Rear body of a handheld fan, 200,000 a year. It carries the rest and guards the rotor; openings 7 mm at most.

Datum: motor axis; z forward from the handle's parting plane; y up; mm.
- Front body: Ø90 ring, meeting at z 10.5; over the neck a tongue 27 wide closes it down to z 0. Oval neck 41 × 32 (arcs R80/R45, corners R12), y −43.5 to −65.5; stem 1.55 smaller all round, to −119.5. Screws 2 × 8 from behind: radius 41.6 at 25, 155, 215, 325°; (±9.2, −46.4), into Ø4.4 bosses that end at z −3.3; (±11.3, −84), into Ø4.4 bosses that end at z 5.2.
- Motor: Ø20 × 25, front at z 4, tail Ø10 × 2. Cover seats at z −16.4, screws (±15.3, 0). Two leads run to the neck.
- Rotor: blades Ø68, z −4.4 to 8; pressed on the shaft in place.
- Board: underside z −2.3, screws (−15, −60.2), (5.7, −50.3). Switch at y −56, pushed back with 50 N. USB socket right, y −58, z 0; two lamps above it.
- Cell: Ø14.5 × 52, axis z −1.8, foot y −117.1; pushes up with 100 N.
- Grip sleeve: latch window 5.6 wide, top edge y −74.4; at the back of its floor a key 2 wide, up to y −115.6 and in to z −12.8.

One ABS moulding, drawn along the motor's axis, does it all, so no joint lies between motor and handle.

The cage has 35 ribs at 10° steps, 2.6 mm wide at the ring and 3 mm deep. Their gaps are about 5.5 mm at most. They taper toward the back for release. The lowest 60° is closed, as a trough for the leads.

The ribs end in a 1.4 mm disc with a rim for the cover. A 3 mm hole in it lets an anvil back the shaft while the rotor is pressed on.

In the neck, two ribs stand under the switch and take the thumb's push. They also strut the cell's end stop to the throat. With about 27 mm² together, 100 N gives some 4 MPa, plus bending.

A barb 5 mm wide latches the sleeve. It has a ramp below and a square face above. A 1.2 mm lip on the ring locates the front body.

CAD program (CadQuery, mm):

```python
"""Rear shell."""

from math import acos, atan2, cos, hypot, radians, sin, tan
import cadquery as cq

AXIS_H = 124
WALL, THIN = 1.8, 1.4  # shells; cover, sleeve and button
LEAST_DRAFT = 0.6
PLAY = 0.15
HEAD_R = 45
HEAD_SEAM = 10.5
RING_BACK = 5
RING_IN_R = 43.4
CHANNEL_R = 39.9
RING_PLAY = 0.3
HEAD_SCREW_R, HEAD_SCREW_ANGLES = 41.6, (25, 155, 215, 325)
RIBS, RIB_W, RIB_DEPTH, RIB_DRAFT = 36, 2.6, 3, 0.75
CAGE_R, CAGE_CORNER, CAGE_ROUND, CAGE_TAPER = 44.2, (43.7, -18.5), 6, 1.25
CAGE_APEX, DISC_BACK, DISC_T, ANVIL_D = -26.5, -24.8, 1.4, 3
DISC_R, DISC_RIM = 18.5, -16.4
TROUGH_ANGLE, TROUGH_INSETS, WIRE_SLOT = 60, (0.9, 2.2), 4.2
THROAT_W, BRIDGE_W, THROAT_DEPTH = 27, 26.4, 10  # from neck to head, in front and behind
MOTOR_L = 25
MOTOR_Z = 4
TAIL_D = 10
COVER_SCREW_X = 15.3
HANDLE_W, HANDLE_D, FACE_R, SIDE_R, CORNER_R = 41, 32, 80, 45, 12
NECK_TOP, NECK_R, SHOULDER = -43.5, 8.5, -65.5
STEM_END, STEP = -119.5, THIN + PLAY
CATCH_DROP, CATCH_W, CATCH_L, CATCH_H = 9, 5, 3.5, 0.9
KEY_W = 2
KEY_L = 5
CRUSH_X, CRUSH_Y, CRUSH_W, CRUSH_L, CRUSH = 13, (-70, -113), 0.6, 5, 0.05  # ribs on the stem
LIP_H, LIP_T = 1.2, 0.85
NECK_SCREW_X, NECK_SCREW_Y, NECK_BOSS_Z, NECK_BOSS_D = 9.2, -46.4, -3.3, 6.6
STEM_SCREW_X, STEM_SCREW_Y, STEM_BOSS_Z = 11.3, -84, 5.2
BUTTON_Y = -56
BOARD_X, BOARD_Y, BOARD_T, BOARD_TOP = (-18.3, 19), (-7.2, 10.3), 1, -1.3  # from the button's axis
BOARD_HOLES = ((-15, -4.2), (5.7, 5.7))
BOARD_PLAY, RECESS_L, BEARER_X = 0.4, 12.5, 3.2
BOARD_PILOT_FLOORS = -11.2, -12.4  # the left post stands where the neck's back curves in, so its pilot ends sooner
USB_Y, USB_W, USB_H = -2, 8.8, 3.8  # opening for a USB 2.0 Micro-B receptacle
LAMP_ANGLES, LAMP_W = (5, 43), 2.1  # charging and running, round the right shoulder of the neck
CELL_D, CELL_L, CELL_Y, CELL_Z = 14.5, 52, STEM_END + WALL + 0.6, -1.8  # protected 14500
CRADLE_Y, CRADLE_T, CELL_PLAY = (-72, -110), 1.3, 0.7  # the bay takes 15 x 53.3
SCREW_L = 8
PILOT_D = 1.6
CLEAR_D = 2.3
BOSS_D = 4.4
SPOT_D = 4.2
GRIP, TIP_ROOM = 2.4, 0.6  # under the heads that close the shells; beyond each tip
HEAD_SCREWS = [(HEAD_SCREW_R * cos(radians(a)), HEAD_SCREW_R * sin(radians(a))) for a in HEAD_SCREW_ANGLES]
STEM_SCREWS = [(side * STEM_SCREW_X, STEM_SCREW_Y) for side in (-1, 1)]
NECK_SCREWS = [(side * NECK_SCREW_X, NECK_SCREW_Y) for side in (-1, 1)]
COVER_SCREWS = [(side * COVER_SCREW_X, 0) for side in (-1, 1)]
BOARD_SCREWS = [(x, BUTTON_Y + y) for x, y in BOARD_HOLES]
HEAD_SCREW_Z, NECK_SCREW_Z, STEM_SCREW_Z = HEAD_SEAM - GRIP, NECK_BOSS_Z - GRIP, STEM_BOSS_Z - GRIP
CATCH_Y, DISC_FLOOR = SHOULDER - CATCH_DROP, DISC_BACK + DISC_T
NECK_CORNER = HANDLE_W / 2 - NECK_R, NECK_TOP - NECK_R  # centre of its right shoulder


def lean(height, angle=LEAST_DRAFT):
    """How far a drafted wall leans over its height."""
    return abs(height) * tan(radians(angle))


def placed(tool, places):
    """Copies of a tool at these points or locations."""
    return cq.Workplane().pushPoints(places).eachpoint(lambda loc: tool.val().moved(loc))


def outline(points, rounds=None):
    """A closed profile from its corners; rounds gives the radius at a corner's number."""
    profile = cq.Sketch().polygon([*points, points[0]])
    for corner, radius in (rounds or {}).items():
        profile = profile.vertices(cq.selectors.NearestToPointSelector(points[corner])).fillet(radius).reset()
    return profile


def turned(profile, angle=360):
    """A ring about Z, or a sector of it on X, from a profile in (radius, z)."""
    ring = cq.Workplane("XZ").placeSketch(profile).revolve(angle, (0, 0, 0), (0, 1, 0))
    return ring if angle == 360 else ring.rotate((0, 0, 0), (0, 0, 1), -angle / 2)


def facing(root, tip):
    """A workplane at the root that looks along Z to the tip."""
    return cq.Workplane(cq.Plane((0, 0, root), (1, 0, 0), (0, 0, tip - root)))


def post(d, root, tip):
    """A drafted boss or core pin along Z, d across at its tip."""
    return turned(outline([(0, root), (d / 2 + lean(tip - root), root), (d / 2, tip), (0, tip)]))


def pilot(mouth, floor):
    """The drafted hole in which a screw cuts its thread."""
    return post(PILOT_D - 2 * lean(floor - mouth), mouth, floor)


def fin(width, thickness, root, tip):
    """A drafted rib along Z, of these sizes at its root."""
    return facing(root, tip).rect(width, thickness).extrude(abs(tip - root), taper=LEAST_DRAFT)


def ring_block(r0, r1, width, root, tip):
    """A drafted block that lies along X between two radii."""
    return fin(r1 - r0, width, root, tip).translate(((r0 + r1) / 2, 0, 0))


def oval(grow, y):
    """The section of the handle at this Y: four flat arcs with round corners."""
    face_c, side_c = FACE_R - HANDLE_D / 2, SIDE_R - HANDLE_W / 2
    # The centre of a round corner, and the directions in which its arc starts and ends
    a, b, c = FACE_R - CORNER_R, SIDE_R - CORNER_R, hypot(face_c, side_c)
    end = atan2(face_c, -side_c) - acos((a * a + c * c - b * b) / (2 * a * c))
    cx, cy = a * cos(end), a * sin(end) - face_c
    start = atan2(cy, cx + side_c)
    r, w, d = CORNER_R + grow, HANDLE_W / 2 + grow, HANDLE_D / 2 + grow
    (x0, y0), (x1, y1), (x2, y2) = [(cx + r * cos(t), cy + r * sin(t)) for t in (start, (start + end) / 2, end)]
    return (
        cq.Workplane("XZ", origin=(0, y, 0))
        .moveTo(x0, -y0)
        .threePointArc((w, 0), (x0, y0))
        .threePointArc((x1, y1), (x2, y2))
        .threePointArc((0, d), (-x2, y2))
        .threePointArc((-x1, y1), (-x0, y0))
        .threePointArc((-w, 0), (-x0, -y0))
        .threePointArc((-x1, -y1), (-x2, -y2))
        .threePointArc((0, -d), (x2, -y2))
        .threePointArc((x1, -y1), (x0, -y0))
        .close()
    )


def oval_bar(grow, top, length, taper=0):
    """A length of the handle that hangs from Y = top; its end has draft toward both halves."""
    end = top - length
    if taper:
        sections = [oval(grow, top).val(), oval(grow - lean(length + 1, taper), end - 1).val()]
        bar = cq.Workplane(obj=cq.Solid.makeLoft(sections, True))
    else:
        bar = oval(grow, top).extrude(length + 1)
    room = (
        cq.Workplane("YZ", origin=(-HANDLE_W, 0, 0))
        .polyline([(end, 0), (end + lean(HANDLE_D), -HANDLE_D), (top + 1, -HANDLE_D),
                   (top + 1, HANDLE_D), (end + lean(HANDLE_D), HANDLE_D)])
        .close()
        .extrude(2 * HANDLE_W)
    )
    return bar.intersect(room)


def stem(inset):
    """The part of the handle that stands in the sleeve, inset from its outside."""
    top = SHOULDER + 3
    return oval_bar(lean(3) - STEP - inset, top, top - STEM_END - inset, LEAST_DRAFT)


def handle(inset=0):
    """Round-shouldered neck and the stepped stem under it, inset from their outside."""
    neck = oval_bar(-inset, NECK_TOP - inset, NECK_TOP - SHOULDER - 2 * inset)
    return neck.faces(">Y").edges().fillet(NECK_R - inset).union(stem(inset))


def rear_half(body):
    """What lies behind the seam of the handle."""
    room = cq.Workplane().box(2 * AXIS_H, 2 * AXIS_H, AXIS_H, centered=(True, True, False))
    return body.intersect(room.translate((0, 0, -AXIS_H)))


def half_handle():
    """The rear half of the handle, with crush ribs on the corners of its stem that take up the sleeve's play."""
    return rear_half(
        cq.Workplane()
        .pushPoints([(side * CRUSH_X, y) for side in (-1, 1) for y in CRUSH_Y])
        .box(CRUSH_W, CRUSH_L, HANDLE_D)
        .intersect(stem(-PLAY - CRUSH))
        .union(handle())
    )


def throat(width, radius, start, end):
    """The bridge between neck and head, or the pocket in it: what lies outside the radius."""
    head = turned(outline([(0, start), (radius, start), (radius + lean(end - start), end), (0, end)]))
    return fin(width, 8, start, end).translate((0, NECK_TOP, 0)).cut(head)


def neck_ties(root, tip):
    """Webs from the neck's screw bosses into the corners of the throat."""
    return placed(fin(5.6, 5, root, tip), [(x + side * 0.8, y + 2.5) for side, (x, y) in zip((-1, 1), NECK_SCREWS)])


def ring_gap():
    """Where the rear ring makes way for the tongue of the front shell."""
    return fin(THROAT_W + 2 * PLAY + 2 * lean(3), 12, HEAD_SEAM + 3, 0).translate((0, NECK_TOP + 2, 0))


def wire_slot():
    """Takes the motor's wires from the cage down into the neck."""
    return fin(WIRE_SLOT, 5, 1, -6.5).translate((0, NECK_TOP + 1, 0))


def keyway():
    """The notch in the back of the stem's end that takes the sleeve's key."""
    return fin(KEY_W + 1, 2 * KEY_L, -HANDLE_D / 2, STEP + WALL + 1.5 - HANDLE_D / 2).translate((0, STEM_END, 0))


def seam_lip():
    """The inner part of the wall of the stem and of the neck's left side, standing up from the seam."""
    outside, inside = [
        cq.Workplane().add(rear_half(handle(i)).faces(">Z").wires()).toPending().extrude(LIP_H)
        for i in (WALL - LIP_T, WALL)
    ]
    right = cq.Workplane().box(HANDLE_W, HANDLE_W, HANDLE_W, centered=False)
    return outside.cut(inside).cut(right.translate((-THROAT_W / 2 - 1, SHOULDER - 1, -1)))


def usb_port():
    """The opening on the seam in the right side of the neck."""
    return cq.Workplane().box(2 * WALL + 2, USB_W, USB_H).translate((HANDLE_W / 2, BUTTON_Y + USB_Y, 0))


def lamp_windows():
    """A notch in the rear half, square in front of each side-view lamp."""
    window = ring_block(NECK_R - WALL - 1, NECK_R + 1, LAMP_W, 0, -LAMP_W)
    return [window.rotate((0, 0, 0), (0, 0, 1), a).translate((*NECK_CORNER, 0)) for a in LAMP_ANGLES]


def cell_room(play=0):
    """The bed of the cell in the cradle ribs."""
    return cq.Workplane("XZ", origin=(0, CELL_Y, CELL_Z)).circle(CELL_D / 2 + play).extrude(-CELL_L)


def bowl(inset):
    """Half the section of the cage, inset from its outside; more so at the back, which gives the mould's shut-off 3 degrees."""
    r, z = CAGE_CORNER
    top = RING_BACK + 0.5
    return outline([(0, CAGE_APEX + inset), (r - CAGE_TAPER * inset, z + inset), (CAGE_R - inset, top), (0, top)],
                   {1: CAGE_ROUND - inset})


def cage_rib():
    """One bent rib, tapered toward the back and rounded along its outer edges."""
    outer, inner = [
        cq.Workplane("XZ", origin=(0, RIB_W, 0)).placeSketch(bowl(inset)).extrude(2 * RIB_W)
        for inset in (0, RIB_DEPTH)
    ]
    front = RIB_W / 2 + lean(HEAD_SEAM - RING_BACK, RIB_DRAFT)
    rear = RIB_W / 2 - lean(RING_BACK - CAGE_APEX, RIB_DRAFT)
    wedge = (
        cq.Workplane("YZ", origin=(DISC_R - THIN / 2, 0, 0))
        .polyline([(-rear, CAGE_APEX), (rear, CAGE_APEX), (front, HEAD_SEAM), (-front, HEAD_SEAM)])
        .close()
        .extrude(HEAD_R)
    )
    return (
        outer.intersect(wedge)
        .edges()
        .filter(lambda e: abs(e.Center().y) > 0.5 and e.Center().x > DISC_R and e.Center().z < RING_BACK)
        .fillet(0.65)
        .cut(inner)
    )


def trough_room():
    """Clears the ribs from the inside of the trough, where their taper would lock the core; its sides have draft."""
    far = 2 * HEAD_R
    half_w = far * tan(radians(TROUGH_ANGLE / 2))
    sector = (
        facing(HEAD_SEAM, CAGE_APEX)
        .polyline([(0, 0), (half_w, far), (-half_w, far)])
        .close()
        .extrude(HEAD_SEAM - CAGE_APEX, taper=LEAST_DRAFT)
    )
    return turned(bowl(sum(TROUGH_INSETS) / 2)).intersect(sector)


def trough():
    """The closed part of the cage, from the motor disc to the ring."""
    outer, inner = TROUGH_INSETS
    return (
        turned(bowl(outer), TROUGH_ANGLE)
        .rotate((0, 0, 0), (0, 0, 1), -90)
        .cut(turned(bowl(inner)))
        .cut(cq.Workplane().cylinder(AXIS_H, DISC_R - THIN / 2))
    )


back, board, seat = -HANDLE_D / 2, BOARD_TOP - BOARD_T, MOTOR_Z - MOTOR_L - 0.4
fittings = placed(fin(CELL_D + 4, CRADLE_T, back, CELL_Z - 1), [(0, y) for y in CRADLE_Y]).combine()
fittings = fittings.cut(cell_room(CELL_PLAY))
# The cell's end stop is strutted to the throat by two bearers, which also take the thumb's push on the switch
stop = CELL_Y + CELL_L + CELL_PLAY + CRADLE_T / 2
fittings = (
    fittings.union(fin(CELL_D, CRADLE_T, back, board).translate((0, stop, 0)))
    .union(placed(fin(CRADLE_T, NECK_TOP + 1 - stop, back, board),
                  [(side * BEARER_X, (stop + NECK_TOP + 1) / 2) for side in (-1, 1)]))
    # ledge under the USB socket
    .union(fin(12, CRADLE_T, back, board).translate((HANDLE_W / 2, BUTTON_Y + USB_Y, 0)))
    .union(placed(post(BOSS_D - 0.2, back, board), BOARD_SCREWS))
    .union(placed(post(NECK_BOSS_D, back, board), NECK_SCREWS))
    .union(neck_ties(back, board))
    .union(placed(post(SPOT_D + 2.2, back, STEM_BOSS_Z), STEM_SCREWS))
    .intersect(handle(WALL / 2).union(throat(BRIDGE_W - WALL, RING_IN_R - 0.7, 0, WALL / 2 - THROAT_DEPTH)))
)

# Ring with a lip that enters the front ring, and a sunk pad for each screw
lip, lip_r = HEAD_SEAM + LIP_H, RING_IN_R - RING_PLAY
shell = turned(outline([(HEAD_R, HEAD_SEAM), (HEAD_R - 0.2, RING_BACK), (CAGE_R - RIB_DEPTH + 0.3, RING_BACK),
                        (lip_r - 1.1, lip), (lip_r - 0.1, lip), (lip_r, HEAD_SEAM)], {1: 0.5}))
shell = shell.union(placed(cq.Workplane().circle(SPOT_D / 2).extrude(GRIP), [(x, y, HEAD_SCREW_Z) for x, y in HEAD_SCREWS]))
shell = shell.cut(placed(ring_block(CHANNEL_R, HEAD_R, BOSS_D + 0.4, lip, HEAD_SEAM),
                         [cq.Location((0, 0, 0), (0, 0, 1), a) for a in HEAD_SCREW_ANGLES]))

# Cage; its lowest part is closed, as a trough for the wires that also ties the ring's ends to the neck
pitch, trough_r = 360 / RIBS, CAGE_R - TROUGH_INSETS[1]
ring_inside = turned(outline([(0, RING_BACK), (trough_r, RING_BACK), (trough_r + 0.1, lip), (0, lip)]), TROUGH_ANGLE)
shell = (
    shell.cut(ring_inside.rotate((0, 0, 0), (0, 0, 1), -90))
    .union(placed(cage_rib(), [cq.Location((0, 0, 0), (0, 0, 1), i * pitch - 90) for i in range(1, RIBS)]))
    .cut(trough_room())
    .union(trough())
    .cut(ring_gap())
)

# Motor disc with a rim, two bosses and a collar for the motor's tail; through its hole
# an anvil backs the shaft while the impeller is pressed on
disc = turned(outline([(ANVIL_D / 2, DISC_BACK), (DISC_R - 0.1, DISC_BACK), (DISC_R, (DISC_BACK + DISC_RIM) / 2),
                       (DISC_R - 0.1, DISC_RIM), (DISC_R - THIN, DISC_RIM), (DISC_R - THIN - 0.1, DISC_FLOOR),
                       (TAIL_D / 2 + THIN, DISC_FLOOR), (TAIL_D / 2 + THIN, seat), (TAIL_D / 2 + PLAY, seat),
                       (TAIL_D / 2 + PLAY, DISC_FLOOR), (ANVIL_D / 2, DISC_FLOOR)], {1: 1}))
shell = (
    shell.union(disc)
    .union(placed(post(BOSS_D, DISC_FLOOR, DISC_RIM), COVER_SCREWS))
    .cut(fin(WIRE_SLOT, 4, DISC_RIM + 1, DISC_RIM - 4.5).translate((0, -DISC_R, 0)))
)

# Rear half of the handle, bridged to the cage
shell = (
    shell.union(half_handle())
    .union(throat(BRIDGE_W, CAGE_R - 2, 0, -THROAT_DEPTH))
    .cut(handle(WALL))
    .cut(throat(BRIDGE_W - 2 * WALL, RING_IN_R + 0.2, 0, WALL - THROAT_DEPTH))
    .union(seam_lip())
    .union(fittings)
)

# A recess for the board's edge brings the USB socket within reach of a plug
shell = shell.cut(fin(WALL, RECESS_L, 0, board).translate(
    (BOARD_X[1] + BOARD_PLAY - WALL / 2, BUTTON_Y + BOARD_Y[0] - BOARD_PLAY + RECESS_L / 2, 0)))

# Keyway and barb for the sleeve
face = back + STEP + lean(CATCH_DROP)
barb = (
    cq.Workplane("YZ", origin=(-CATCH_W / 2, 0, 0))
    .polyline([(CATCH_Y, face + 0.5), (CATCH_Y - CATCH_L, face + 0.5), (CATCH_Y - CATCH_L, face + 0.2),
               (CATCH_Y - 0.8, face - CATCH_H), (CATCH_Y, face - CATCH_H)])
    .close()
    .extrude(CATCH_W)
)
shell = shell.cut(keyway()).union(barb)

# Screw holes, sockets that locate the neck's front bosses, wire slot, charging port and lamp windows
for places, mouth, z in ((HEAD_SCREWS, RING_BACK - 0.1, HEAD_SCREW_Z), (NECK_SCREWS, back, NECK_SCREW_Z), (STEM_SCREWS, back, STEM_SCREW_Z)):
    shell = shell.cut(placed(post(SPOT_D, mouth, z), places))
    shell = shell.cut(placed(cq.Workplane().circle(CLEAR_D / 2).extrude(GRIP), [(x, y, z) for x, y in places]))
socket = cq.Workplane().circle(BOSS_D / 2 + 0.1).extrude(board - NECK_BOSS_Z)
shell = shell.cut(placed(socket, [(x, y, NECK_BOSS_Z) for x, y in NECK_SCREWS]))
shell = shell.cut(placed(pilot(DISC_RIM, DISC_RIM + THIN - SCREW_L - TIP_ROOM), COVER_SCREWS))
for (x, y), floor in zip(BOARD_SCREWS, BOARD_PILOT_FLOORS):
    shell = shell.cut(pilot(board, floor).translate((x, y, 0)))
for opening in (wire_slot(), usb_port(), *lamp_windows()):
    shell = shell.cut(opening)

result = shell
```
